One arm of a drone's upper rotor needs ballast to balance a post on the opposite arm. The arm must gain 9 to 9.5 g, centred 72 mm from the rotor's axis. Put 5 to 6 g of it in this part. The rest goes into a removable trim piece on top, which needs a flat seat at least 21 mm across.

Datum is the arm's flat top at the 72 mm point, where an M4 screw goes down into the arm. The arm is 23 mm wide. Two button screw heads stand on it, 7.5 mm nearer the axis and 7.7 mm to each side. They are 7.6 mm across and 2.2 mm high. The M4 screw is 20 mm long and must also hold the trim piece. Speed reaches 4,500 rpm. One per aircraft, 200 a year.

A plain disc that is heavy enough, and low enough for the screw, would sit on the two screw heads, so the weight is stepped. The foot is 13 mm across and passes the heads with about 0.4 mm to spare. It is 2.5 mm high, which lifts the wide part 0.3 mm above them.

Above that the weight is 22 mm across and 5 mm thick. Its edges are chamfered 0.4 mm, which leaves a 21.2 mm flat for the trim piece. The whole is 7.5 mm high and comes to 5.7 g in 6061. Steel would need less room, but there is room, and the low aluminium stack leaves the screw enough length.

At full speed the weight pulls sideways with 0.0057 × 0.072 × 471² = 91 N. With the trim piece on top, the joint on the arm carries up to 0.0095 × 0.072 × 471² = 152 N. The M4 screw, tightened to 2 kN, holds 0.15 × 2,000 = 300 N by friction. The weight is turned foot first, parted off, faced and anodised.

The part in FreeCAD (millimetres):

```python
"""Trim weight."""

import FreeCAD as App
import Part
from FreeCAD import Vector

CLEAR = {2.5: 2.9, 3: 3.4, 4: 4.5}  # ISO 273 clearance holes
EDGE = 0.4  # the usual chamfer of a turned corner
TRIM_D = 22
TRIM_FOOT_D = 13
TRIM_H = 7.5
TRIM_FOOT_H = 2.5

disc = Part.makeCylinder(TRIM_D / 2, TRIM_H - TRIM_FOOT_H, Vector(0, 0, TRIM_FOOT_H))
rims = [e for e in disc.Edges if isinstance(e.Curve, Part.Circle)]
disc = disc.makeChamfer(EDGE, rims)

foot = Part.makeCylinder(TRIM_FOOT_D / 2, TRIM_FOOT_H)
bore = Part.makeCylinder(CLEAR[4] / 2, TRIM_H + 2, Vector(0, 0, -1))

result = disc.fuse(foot).cut(bore).removeSplitter()
Part.show(result)
```
